Two openings, one in each side of a wheeled cabinet, give access to a mechanism for service. Each needs a removable cover that lies flush and can be wiped clean.

Positions run from the opening's lower front corner, as (back, up) in mm.

- Opening corners: (0, 0), (0, 624.7), (116.4, 710), (310, 710), (310, 0).
- Seats lie 1.2 behind the cabinet's outer face: a strip 20 wide along the front edge up to 620, and one 19 wide along the rear edge.
- The seats have pilot holes for 4.2 tapping screws at 9 back, heights 53, 315 and 576, and at 301 back, heights 53, 315 and 658.
- The cabinet is welded, so the opening can stray by about a millimetre.
- No load but a hand leaning on it.
- The same cover should fit both sides. 600 a year.

A flat sheet is enough here, because the seats carry it along both upright edges. With no folds and only through holes, it can be turned over to serve the other side.

It is laser cut from 1.2 mm 304, the depth of the seats, so it finishes flush with the cabinet. The outline follows the opening with a gap of 1.5 all round. That takes up a welded opening that strays by a millimetre and still looks even. The panel comes out 307 wide and 707 high, with its corners rounded to 1.

The six holes are 5 mm for 4.2 screws, which lets the panel shift 0.4 any way while it is centred. They lie 7.5 from the upright edges, well over the seats. The top, sloping and bottom edges have no seat behind them, so a hard push there will flex the sheet.

The model, in build123d:

```python
"""Front side panel. x = 0 is the cabinet's front face, with back along -x, and z = 0 is the floor: the opening's lower front corner is at x = -50, z = 85."""

from math import atan2, degrees, radians, tan
from build123d import *

X = Vector(1, 0, 0)
Y = Vector(0, 1, 0)
Z = Vector(0, 0, 1)
CUT = Mode.SUBTRACT
SKIN_CLEAR = 5
SKIN = 1.2
TRAY_H = 20
TRAY_Z = 65
KNEE_Z = 735
TOP_Z = 845
SLOPE_RUN = 150
SLOPE = degrees(atan2(TOP_Z - KNEE_Z, SLOPE_RUN))
BORDER, SEAM = 50, 1.5  # width of the cabinet's rim along the opening's front, slope and top; gap round the panel
SILL_Z = TRAY_Z + TRAY_H
POST_X, POST_W = -386, 52
FRONT_SCREW_X = -59
POST_SCREW_X = -351
SCREW_ZS, FRONT_SCREW_ZS = (138, 400, 743), (138, 400, 661)


def place(at, way=Z, across=None):
    """A frame at a point, its z along way and its x along across."""
    return Location(Plane(at, x_dir=across or (Y if abs(way.X) > 0.99 else X), z_dir=way))


def places(points, way=Z, across=None):
    return [place(point, way, across) for point in points]


def drill(d, depth, points, way=Z):
    with Locations(*places(points, way)):
        Cylinder(d / 2, depth, align=(Align.CENTER, Align.CENTER, Align.MIN), mode=CUT)


def prism(points, height, frame=Location(), radius=0, mode=Mode.ADD):
    with BuildSketch(Plane(frame)) as outline:
        Polygon(*points, align=None)
        if radius:
            fillet(outline.vertices(), radius)
    extrude(outline.sketch, height, dir=Plane(frame).z_dir, mode=mode)


def side_outline(inset, rear, bottom):
    """The cabinet's side, drawn in by inset along its top, slope and front."""
    upper, lower = tan(radians(SLOPE / 2)), tan(radians(45 - SLOPE / 2))
    return [(rear, bottom), (-inset, bottom), (-inset, KNEE_Z - inset * lower), (-SLOPE_RUN - inset * upper, TOP_Z - inset), (rear, TOP_Z - inset)]


with BuildPart() as panel:
    prism(side_outline(BORDER + SEAM, POST_X + POST_W / 2 + SEAM, SILL_Z + SEAM), SKIN, place((0, SKIN / 2, 0), -Y), 1)
    drill(SKIN_CLEAR, SKIN, [(FRONT_SCREW_X, -SKIN / 2, z) for z in FRONT_SCREW_ZS] + [(POST_SCREW_X, -SKIN / 2, z) for z in SCREW_ZS], Y)

result = panel.part
```
